The upper blade shaft of a film slitter needs a left end that can be taken out from beyond the frame wall, so that blade holders 98 mm across and 36 mm long come off the shaft through the gap. Measured leftward from the shaft's end face, a lever plate begins at 40 mm, a 6007 bearing (35 × 62 × 14 mm) at 50 mm, and the wall ends at 110 mm; a 62 mm bore runs right through plate and wall, and in it a circlip, 56 mm inside, stands on each side of the bearing; the outer one is taken out first. The shaft's end has a pilot bore 26 mm across and 20 mm deep with an M20 thread behind it, turns at up to 1,420 rpm in a dry hall, and puts about 160 N of weight and 8 × 29 = 232 N of side load on this end; 60 are needed a year.

To change blades, this end has to leave with its bearing on it and come back true. I turn it from C45 in one piece: an M20 stud to clamp it, a 25.98 mm pilot to centre it, and the bearing seat. The pilot is 19.5 mm long in a bore 20 mm deep. At the full 20 mm it would have nothing to spare: it could touch bottom before the collar sits on the shaft's end face, and then this end needn't come back true. With 0.5 mm free at the floor, the collar seats first.

A 42 mm collar fills the 50 mm between the shaft and the bearing. It passes the inner circlip in the bore, 56 mm inside, with 7 mm to spare round the ring and less at its lugs. Once it is out, the gap up to the lever plate is 40 mm, enough for a 36 mm holder.

The collar and a circlip in a 33 mm groove hold the bearing both ways against the 232 N. Beyond the groove the journal is 34.94 mm, so that the bearing slides on freely up to its seat.

It ends 135 mm from the shaft, 25 mm outside the wall. Two flats there, 30 mm apart and 18 mm long, let a spanner turn it from outside.

The model, in build123d:

```python
"""Blade journal. Unscrewed, it slides out beyond the frame wall with its bearing on it, and leaves a gap through which the blade holders come off their shaft.
z points left from the floor of the shaft's pilot bore; the shaft's end face lies at z = 20."""

from build123d import *

sides = (-1, 1)
play = 0.06
seat_fit = 0.02  # the pilot in its bore
reliefs = {20: (16.4, 5), 50: (47.7, 4), 60: (57, 4)}  # DIN 76 thread undercuts: diameter and width
bearing_sizes = {6006: (30, 38, 55, 13), 6007: (35, 43.6, 62, 14), 6210: (50, 62.8, 90, 20), 6212: (60, 76, 110, 22)}
shaft_clip = (41, 33, 1.5, 1.6)
stud_d = 20
stud_length = 25
wall_in = 750
drive_journal_d = 35
blade_bearing_w = bearing_sizes[6007][3]
blade_shaft_start = -700
journal_pilot = (26, 20)
pilot_gap = 0.5  # the pilot ends short of its bore's floor, so that the collar seats first
journal_length = 135
spanner_sizes = {35: 30, 45: 41, 50: 46}
flats_z = (4, 22)


def outline(*corners):
    """A polygon of corners (u, v) or (u, v, radius)."""
    with BuildSketch() as sketch:
        Polygon(*[c[:2] for c in corners], align=None)
        for u, v, r in [c for c in corners if len(c) == 3]:
            fillet(sketch.vertices().sort_by_distance((u, v, 0))[0], r)
    return sketch.sketch


def turned(start, *steps, bore=0, edge=0.5, lead=0):
    """The half section of a round piece along z: steps (diameter, up to z) from start; the bore is a diameter or such steps.
    edge and lead are the chamfers at both ends of the outside and of the bore."""
    def stairs(rows, cut):
        points = [p for (d, z1), z0 in zip(rows, [start] + [z for _, z in rows]) for p in ((d / 2, z0), (d / 2, z1))]
        (r0, z0), (r1, z1) = points[0], points[-1]
        return [(r0 - cut, z0), (r0, z0 + abs(cut)), *points[1:-1], (r1, z1 - abs(cut)), (r1 - cut, z1)] if cut else points
    return Plane.XZ * outline(*stairs(steps, edge), *stairs(bore if isinstance(bore, list) else [(bore, steps[-1][1])], -lead)[::-1])


def block(xs, ys, zs, mode=Mode.ADD):
    with Locations((min(xs), min(ys), min(zs))):
        Box(*(abs(b - a) for a, b in (xs, ys, zs)), align=Align.MIN, mode=mode)


def spanner_flats(d, z0, z1):
    for side in sides:
        block((side * spanner_sizes[d] / 2, side * d), (-d, d), (z0, z1), Mode.SUBTRACT)


stud_steps = [(stud_d, -reliefs[stud_d][1]), (reliefs[stud_d][0], pilot_gap)]


def blade_bearing_steps(z):
    """Shoulder, seat and circlip groove for a 6007 that begins at z."""
    return (42, z), (drive_journal_d, z + blade_bearing_w), (shaft_clip[1], z + blade_bearing_w + shaft_clip[3])


d, shoulder = journal_pilot
end = shoulder + journal_length
with BuildPart() as part:
    revolve(turned(-stud_length, *stud_steps, (d - seat_fit, shoulder), *blade_bearing_steps(shoulder + blade_shaft_start + wall_in), (drive_journal_d - play, end), edge=1.5), Axis.Z)
    spanner_flats(drive_journal_d, *(end - z for z in flats_z))

result = part.part
```
